Job: hold the fin's two skins apart high in the blade, and pass their side load to a 16 mm tube that runs up inside. The rib stands square to the rudder's hinge line, 280 mm up it. All distances are ahead of that line.

The tube's axis is at 126 mm, on the fin's middle plane, and the tube ends 10 mm above the rib. A post closes the fin's rear, with its front face at 22 mm. Between the skins there is 22 mm of room at the post, 28 at 110 mm and 19 at 151; further forward a 6 mm rod backs the leading edge and must stay free.

In a full rudder kick about 600 N goes from the skins into the tube here. The inside is closed and dry. One per aircraft, 30 a year.

This is a small flat piece with a curved outline, glued all round, so it is cut by laser from 6 mm birch plywood.

The outline follows the inside of both skins less 0.1 mm for glue, and runs from the post's face to 151 mm ahead of the hinge. There it is cut off square, because the room gets too narrow to be useful beside the leading-edge rod.

The tube passes through a 16.2 mm hole, which leaves a 0.1 mm glue line. The 600 N gives 600 / (16 × 6) = 6.25 MPa of bearing on the wood. More than 5 mm remains between the hole and each skin.

Behind the tube, a slot of 38 × 12 mm and two holes of about 10 mm take out wood that carries little. They lie on the middle plane, so both glued flanks stay whole.

CAD program (OpenSCAD, mm):

```openscad
// Upper fin rib.

$fn = 96;

PLY = 6;
BOND = 0.1;
SLOT_PLAY = 0.2;
FIN_EDGE = [141, 0.59];
RUDDER_HINGE = [378, 0.4];
DORSAL_LENGTH = 125;
DORSAL_HEIGHT = 92;
FLARE_WIDTH = 13;
FLARE_HEIGHT = 60;
FIN_HALF = 12.5;
FIN_TAPER = 0.008;
FIN_WEDGE = 0.035;
FIN_FLAT = 0.62;
FIN_POST_AHEAD = 16;
FIN_TUBE_AHEAD = 126;
FIN_TUBE_D = 16;
FIN_RIB_AT = [80, 280];
FIN_DOWEL_AHEAD = 44;
FIN_DOWEL_D = 10;
FIN_LEAD_AHEAD = 60;
FIN_PINS = [[FIN_TUBE_D, FIN_TUBE_AHEAD], [FIN_DOWEL_D, FIN_DOWEL_AHEAD]];
FIN_NOSE_D = 6;
eps = 0.01;

function steps(start, end, count) = [for (k = [0:count]) start + (end - start) * k / count];

// Slopes of a cubic spline with even knots; the end slopes stay, the others relax.
function relax(p, m, rounds = 40) =
    rounds == 0 ? m :
    let (n = len(p) - 1)
    relax(p, [for (i = [0:n])
        i == 0 || i == n ? m[i] : (3 * (p[i + 1] - p[i - 1]) - m[i - 1] - m[i + 1]) / 4
    ], rounds - 1);

// Each end slope is that of the cubic through the four nearest points.
function slopes(p) =
    let (n = len(p) - 1)
    relax(p, [for (i = [0:n])
        i == 0 ? (-11 * p[0] + 18 * p[1] - 9 * p[2] + 2 * p[3]) / 6 :
        i == n ? (11 * p[n] - 18 * p[n - 1] + 9 * p[n - 2] - 2 * p[n - 3]) / 6 :
        (p[i + 1] - p[i - 1]) / 2
    ]);

function smooth(p, pieces = 12) =
    let (m = slopes(p), n = len(p) - 1)
    concat([for (i = [0:n - 1], k = [0:pieces - 1])
        let (t = k / pieces, s = 1 - t)
        p[i] * (1 + 2 * t) * s * s + m[i] * t * s * s
            + p[i + 1] * (3 - 2 * t) * t * t - m[i + 1] * t * t * s
    ], [p[n]]);

HINGE_LEAN = atan(RUDDER_HINGE[1]);

function on_line(line, v) = line[0] + line[1] * v;

// From the hinge to the inside of the leading edge, which sweeps into the spine.
function fin_chord(v) =
    on_line(RUDDER_HINGE, v) - on_line(FIN_EDGE, v)
        + DORSAL_LENGTH * pow(max(1 - v / DORSAL_HEIGHT, 0), 3);

// Half the fin's inside width: flat flanks, an elliptic nose, and a flare at the foot.
function fin_inside(u, v) =
    let (
        ahead = on_line(RUDDER_HINGE, v) - u,
        length = fin_chord(v),
        flare = FLARE_WIDTH * pow(max(1 - v / FLARE_HEIGHT, 0), 2) * (0.15 + ahead / length),
        nose = max(ahead / length - FIN_FLAT, 0) / (1 - FIN_FLAT)
    )
    (FIN_HALF - FIN_TAPER * v + FIN_WEDGE * ahead + flare) * sqrt(max(1 - nose * nose, 0));

// Half the inside width at a place that is measured from the hinge.
function fin_room(ahead, along) =
    fin_inside(
        RUDDER_HINGE[0] - ahead * cos(HINGE_LEAN) + along * sin(HINGE_LEAN),
        ahead * sin(HINGE_LEAN) + along * cos(HINGE_LEAN)
    );

// A face with this outline above y = 0, from nose to tail, and the same below.
module symmetric(points) {
    above = smooth(points);
    polygon(concat(
        [for (p = above) [p[0], -p[1]]],
        [for (i = [len(above) - 1:-1:0]) above[i]]
    ));
}

module hole(d, ahead) {
    translate([-ahead, 0, -eps])
        cylinder(d = d, h = PLY + 2 * eps);
}

module slot(length, width) {
    hull()
        for (side = [-1, 1])
            translate([side * (length - width) / 2, 0, -eps])
                cylinder(d = width, h = PLY + 2 * eps);
}

along = FIN_RIB_AT[1];

function room(ahead) = min([for (face = [0, PLY]) fin_room(ahead, along + face)]) - BOND;

nose = [for (ahead = [250:-1:1]) if (room(ahead) > FIN_NOSE_D + 3) ahead][0];

difference() {
    linear_extrude(height = PLY)
        symmetric([for (s = steps(0, 1, 14))
            let (ahead = nose - (nose - FIN_POST_AHEAD - PLY) * s * s)
            [-ahead, room(ahead)]
        ]);
    for (pin = FIN_PINS)
        hole(pin[0] + SLOT_PLAY, pin[1]);
    hole(10, FIN_LEAD_AHEAD);
    translate([-92, 0, 0])
        slot(38, 12);
}
```
